Each outer wing panel of a 4 m research drone has a spar with one flange against the upper skin and one against the lower; this is that flange. Distances run outward from the panel's root. It starts at 7 mm, just clear of a joint fitting's rim, and may stop at 1,000 mm. The fitting's socket runs on between the two flanges, is bonded to both and takes over the bending up to 102 mm. Just beyond, a 6 g gust at 9 kg makes 55 N m, and this falls away toward the tip. The wing is 21 mm deep at that point and 11.9 mm at 1,000 mm, skins of 0.5 mm included. A 3 mm plywood web, bonded along the middle, joins the two flanges. The panel has to stay light at its tip. Twenty a year.

The flange works in pure tension or compression, so it wants a strong material as far from the middle as the skin allows. I laser-cut it from 0.8 mm 7075-T6 sheet, flat and without bends.

It tapers from 14 to 5 mm in width, as the moment falls outward. At 102 mm it is still 13.1 mm wide, or 10.5 mm². The two flanges lie 18.8 mm apart between centres, so 55 N m makes 2,930 N and 278 MPa, against a yield of about 500.

Thin sheet could also buckle at its free edges. These stand 5.1 mm out from the web, and a strip of 0.8 mm holds to roughly 680 MPa there, so it yields first.

The taper is the same on both edges, so one outline serves top and bottom, left and right.

CAD program (FreeCAD, mm):

```python
"""Outer spar cap."""

import FreeCAD as App
import Part
from FreeCAD import Vector

OUTER_BREAKS = (2.5, 500, 850, 1000, 1090)
OUTER_CAP = (14, 5, 0.8)
OUTER_SPAR_END = 1000
RIB_PLUG = 4
OUTER_SPAR_START = OUTER_BREAKS[0] + RIB_PLUG + 0.7

root, end, thick = OUTER_CAP
profile = Part.makePolygon([
    Vector(root / 2, OUTER_SPAR_START, -thick / 2),
    Vector(end / 2, OUTER_SPAR_END, -thick / 2),
    Vector(-end / 2, OUTER_SPAR_END, -thick / 2),
    Vector(-root / 2, OUTER_SPAR_START, -thick / 2),
    Vector(root / 2, OUTER_SPAR_START, -thick / 2),
])
result = Part.Face(profile).extrude(Vector(0, 0, thick))
Part.show(result)
```
